- The top cover of a pool robot. It opens for the filter and carries the water outlet.
- Datum: x from the middle, y rearward from the front axle, z up from the floor.
- Hinges: two shell fins 3.6 mm thick at x ±60, with 4 mm pins at y 270, z 221. It opens 100 degrees.
- The shell's deck rises from z 197 at y 0 through 209.5 at y 50 and 216 at y 110 to 224 at y 250. Its edge lies at x ±106 to ±111.
- The deck's hatch is 205 mm wide, from y 23 to 209, with a 45 mm radius round y 194. Water must not be drawn in past the lid.
- Front catch: the deck, 2.5 mm thick, has a slot 28 mm wide, whose rear edge lies at y 10.2.
- In front of y 0 the shell falls away into the handle's recess, 186 mm wide at the lid's height. Fingers reach under the lid's lip there.
- Outlet dome: skirt 65.5 mm across, centred at y 194, seated at z 234. Two barbs on the skirt snap under a collar 10 mm deep; the skirt's slits, 2 mm wide, lie 6 mm before and behind its centre. It must not turn.
- One hand opens it; trapped air must escape. Sun and chlorine.
- 20,000 a year.

The visible skin is one crowned ASA moulding, 2.5 mm thick, from a polished cavity. Its edge stays 0.8 mm off the shell, so small warping does not show.

That gap would let the pump draw unfiltered water. A land 1.7 mm wide under the lid therefore stands on the deck all round the hatch and closes it.

The catch is moulded in: a tab 26 mm wide and 1.35 mm thick, whose barb reaches 1.1 mm under the deck. The barb is ramped both ways, so the lid snaps shut and a pull at the front lip opens it. The upper ramp is 1.9 mm high, for which I estimate 13 N, to be tested. A ramp 0.9 mm high would take about 30 N, too much for one hand: the robot weighs 5.5 kg, and with its weight midway between the axles 54 N × 125 / 271.5 = 25 N at the lip already lift its front. Three thumb ribs in a shallow oval mark the place.

Each hinge has two 3 mm cheeks, one either side of the shell's fin with 0.5 mm of play. A 10 mm collar takes the dome, and a small key stops it from turning. Five 2 mm holes let air out, two of them at the highest place.

The part in CadQuery (millimetres):

```python
"""Lid."""

import math
import cadquery as cq

WALL = 2.5
DRAFT = 0.7  # degrees, on hidden walls
SLOPE = math.tan(math.radians(DRAFT))
SEAM = [(-75, 157), (-30, 184), (-16, 190.5), (0, 197), (22, 204), (50, 209.5), (110, 216), (180, 221), (250, 224), (330, 225.5)]  # y, z
LID_ROWS = [(-30, (103.5, 187), (94.5, 192), 193), (-12, (105.5, 196), (93, 203), 204.5), (6, (107, 202), (92, 211), 212.5), (28, (108, 208), (91, 218), 220), (68, (108.5, 214.5), (90, 225.5), 227),
            (122, (109.5, 219.5), (89, 230.5), 232), (190, (110.5, 224), (88, 233.5), 235), (270, (110.5, 227), (86, 235), 236)]
LID_FRONT = -21.5
LID_REAR = 262
LID_GAP = 0.8
LID_VENTS, LID_GRIP_Y, THUMB_PAD = [(-91, 17), (0, 26), (91, 17)], 10, (29, 19)
CROWN_VENTS = [(0, 237), (0, 252)]  # behind the dome, at the highest place
HINGE_X = 60
HINGE_Y = 270
HINGE_Z = 221
HINGE_R = 4.5
HINGE_FIN = 3.6
HINGE_CHEEK = 3
PIN_HOLE = 4.2
CATCH_Y = 10
CATCH_Z = 197.8
CATCH_W = 26
CATCH_T = 1.35
CATCH_BARB = 1.3
CATCH_ROOT = 210.5
CATCH_RAMP = 1.9  # 34 degrees: about 13 N at the lip open the lid, and 25 N would lift the robot's front
LAND = [(103.4, 1.2), (104.7, 28), (105.3, 68), (106.3, 122), (107.3, 190), (107.3, 243.8)]  # inner edge of the lid's land on the deck
LAND_W = 1.7
DOME_Z = 234
DOME_R = 33.5
DOME_COLLAR = 10
DOME_SLIT = 6
PUMP_Y = 194


def both_sides(points):
    return [*points, *((-x, y) for x, y in reversed(points))]


def turned(*profile):
    return cq.Workplane("XZ").polyline(profile).close().revolve(360, (0, 0, 0), (0, 1, 0))


def slab(w, l, r, root, tip, at=(0, 0)):
    """A rounded block along z, w by l at its root and narrower at its tip."""
    outline = cq.Sketch().rect(w, l)
    if r:
        outline = outline.vertices().fillet(r)
    plane = cq.Plane((*at, root), (1, 0, 0), (0, 0, math.copysign(1, tip - root)))
    return cq.Workplane(plane).placeSketch(outline).extrude(abs(tip - root), taper=DRAFT)


def prism(plane, points, start, end):
    return cq.Workplane(plane).workplane(offset=start).polyline(points).close().extrude(end - start)


def evenly(rows, count):
    """Rows at even steps of their first size, on curves through the given rows that never overshoot them."""
    flat = [[v for item in row for v in (item if isinstance(item, tuple) else (item,))] for row in rows]
    rates = [[(v - u) / (b[0] - a[0]) for u, v in zip(a, b)] for a, b in zip(flat, flat[1:])]
    slopes = [rates[0], *([2 * p * q / (p + q) if p * q > 0 else 0 for p, q in zip(a, b)] for a, b in zip(rates, rates[1:])), rates[-1]]
    for i in range(count):
        s = flat[0][0] + (flat[-1][0] - flat[0][0]) * i / (count - 1)
        k = min(sum(row[0] <= s for row in flat), len(flat) - 1) - 1
        h = flat[k + 1][0] - flat[k][0]
        t = (s - flat[k][0]) / h
        yield [(1 + 2 * t) * (1 - t) ** 2 * a + t * (1 - t) ** 2 * h * p + t * t * (3 - 2 * t) * b + t * t * (t - 1) * h * q for a, b, p, q in zip(flat[k], flat[k + 1], slopes[k], slopes[k + 1])]


def steepness(rows, k, column):
    """How much a wall's thickness grows, measured in the plane of the row, where that column slopes."""
    a, b = rows[max(k - 1, 0)], rows[min(k + 1, len(rows) - 1)]
    return math.hypot(1, (b[column] - a[column]) / (b[0] - a[0]))


def under_seam(rise):
    return (
        cq.Workplane("YZ")
        .spline([(y, z + rise) for y, z in SEAM])
        .lineTo(SEAM[-1][0], 40)
        .lineTo(SEAM[0][0], 40)
        .close()
        .extrude(170, both=True)
    )


def lid_rear(z):
    return LID_REAR + 1 - (z - 160) * math.tan(math.radians(1))


def lid_body(inset, rise=0.0):
    """The lid's skin, or a surface that far inside it."""
    rows = list(evenly(LID_ROWS, 21))
    sections = []
    for k, (y, x0, z0, x1, z1, crown) in enumerate(rows):
        drop = inset * steepness(rows, k, 5) - rise
        edge, crease = (x0 - inset, z0 - 0.6 * drop), (x1 - 0.25 * inset, z1 - drop)
        sections.append(
            cq.Workplane("XZ", origin=(0, y, 0))
            .moveTo(*crease)
            .threePointArc((0, crown - drop), (-crease[0], crease[1]))
            .lineTo(-edge[0], edge[1])
            .lineTo(-edge[0] - 1, z0 - 20 - inset)
            .lineTo(edge[0] + 1, z0 - 20 - inset)
            .lineTo(*edge)
            .close()
            .val()
        )
    corners = both_sides([(93 - 0.1 * inset, LID_FRONT - 0.7 + inset), (125, LID_FRONT + 9 + inset), (125, LID_REAR - 21 - 1.1 * inset), (86 - 0.3 * inset, lid_rear(160) - inset)])
    plan = (
        cq.Sketch()
        .polygon([*corners, corners[0]])
        .vertices(cq.selectors.BoxSelector((-100, -100, -1), (100, 300, 1)))
        .fillet(24 - inset)
    )
    walls = cq.Workplane("XY", origin=(0, 0, 160)).placeSketch(plan).extrude(90, taper=1)
    body = cq.Workplane(obj=cq.Solid.makeLoft(sections)).intersect(walls)
    if not inset and not rise:

        def on_rim(e):
            y = e.positionAt(0.5).y
            return not -10 < y < LID_REAR - 25 and min(e.startPoint().z, e.endPoint().z) > 188 + 0.12 * y

        body = body.edges().filter(on_rim).fillet(1)
    return body


def under_lid():
    """What lies below the lid's edge; its front lip rises either side of the finger tab."""
    lip = prism("XZ", both_sides([(104, 180), (101, 190.5), (93, 195.5), (41, 195.5), (31, 191)]), 12, 40)
    return under_seam(LID_GAP).union(lip)


def hinge_cheek():
    arm = [(LID_REAR - 1.5, 225.6), (LID_REAR + 1.8, 225.6), (HINGE_Y - 4, HINGE_Z - 1), (HINGE_Y + 2.9, HINGE_Z + 3.4), (LID_REAR - 1.5, 234.5)]
    drafted = both_sides([(HINGE_CHEEK / 2 - 10 * SLOPE, HINGE_Z - 10), (HINGE_CHEEK / 2, HINGE_Z), (HINGE_CHEEK / 2 - 20 * SLOPE, HINGE_Z + 20)])
    axle = cq.Workplane("YZ", origin=(0, HINGE_Y, HINGE_Z))
    return (
        prism("YZ", arm, -3, 3)
        .union(axle.circle(HINGE_R).extrude(3, both=True))
        .intersect(prism("XZ", drafted, -300, -250))
        .cut(cq.Workplane("YZ", origin=(0, HINGE_Y, HINGE_Z)).circle(PIN_HOLE / 2).extrude(4, both=True))
    )


CHEEK_AT = HINGE_FIN / 2 + 0.5 + HINGE_CHEEK / 2


def make_lid():
    hinge_places = [s * HINGE_X + dx for s in (-1, 1) for dx in (-CHEEK_AT, CHEEK_AT)]
    middle = lid_body(WALL / 2)

    # the shut lid stands on the land all round the hatch, so that the pump draws through the filter
    land = prism("XY", [*LAND, *((x + LAND_W, y) for x, y in reversed(LAND))], 190, 232).mirror("YZ", union=True)
    for (x, y), dy, top in ((LAND[0], 1, 211), (LAND[-1], -1, 236)):
        land = land.union(slab(2 * x + LAND_W, LAND_W, 0, top, top - 16, (0, y + dy)))
    for x in hinge_places:  # ribs in front of the hinges
        land = land.union(slab(LAND_W, 19, 0, 236, 225, (x, LAND[-1][1] + 8.5)))
    land = land.intersect(middle).cut(under_seam(0))

    # three thumb ribs
    grip = slab(20, 1.8, 0.8, 205, 222, (0, LID_GRIP_Y))
    for dy in (-4.2, 4.2):
        grip = grip.union(slab(15, 1.8, 0.8, 205, 222, (0, LID_GRIP_Y + dy)))
    grip = grip.intersect(lid_body(0, 0.7)).cut(middle)

    # they stand in a shallow oval
    pad = (
        cq.Workplane("XY", origin=(0, LID_GRIP_Y, 205))
        .ellipse(THUMB_PAD[0] / 2, THUMB_PAD[1] / 2)
        .extrude(17)
        .cut(lid_body(0, -0.5))
    )

    lid = lid_body(0).cut(lid_body(WALL)).cut(pad).cut(under_lid()).union(land).union(grip)

    # air vents
    lid = lid.cut(cq.Workplane("XY", origin=(0, 0, 205)).pushPoints([*LID_VENTS, *CROWN_VENTS]).circle(1).extrude(35))

    # seat and collar for the dome
    dome_at = (0, PUMP_Y, DOME_Z)
    collar = turned((0, -DOME_COLLAR), (DOME_R + 1.6, -DOME_COLLAR), (DOME_R + 1.8, -WALL), (DOME_R + 4, -WALL), (DOME_R + 4, -0.5), (DOME_R + 1, 0), (0, 0))
    seat = turned((0, -12), (DOME_R - 0.6, -12), (DOME_R - 0.4, 0), (DOME_R + 2.2, 0), (DOME_R + 2.4, 5), (0, 5))
    key = slab(2.4, 1.3, 0, -DOME_COLLAR, -3, (DOME_R - 1.2, DOME_SLIT))  # a key in one of the dome's slits keeps the dome from turning
    lid = lid.union(collar.translate(dome_at)).cut(seat.translate(dome_at)).union(key.translate(dome_at))

    cheek = hinge_cheek()
    for x in hinge_places:
        lid = lid.union(cheek.translate((x, 0, 0)))

    # catch: a sprung tab whose barb, ramped both ways, goes under the shell's deck
    barb = CATCH_Y + CATCH_BARB
    catch = prism("YZ", [(CATCH_Y - CATCH_T - 0.15, CATCH_ROOT + 1.8), (CATCH_Y - CATCH_T + 0.1, CATCH_Z - 7), (CATCH_Y - 0.4, CATCH_Z - 7), (barb, CATCH_Z - 3), (barb, CATCH_Z - CATCH_RAMP), (CATCH_Y, CATCH_Z), (CATCH_Y, CATCH_ROOT + 1.8)], -CATCH_W, CATCH_W)
    catch = catch.intersect(slab(CATCH_W, 20, 0, CATCH_ROOT + 2, CATCH_Z - 8, (0, CATCH_Y)))
    return lid.union(catch)


result = make_lid()
```
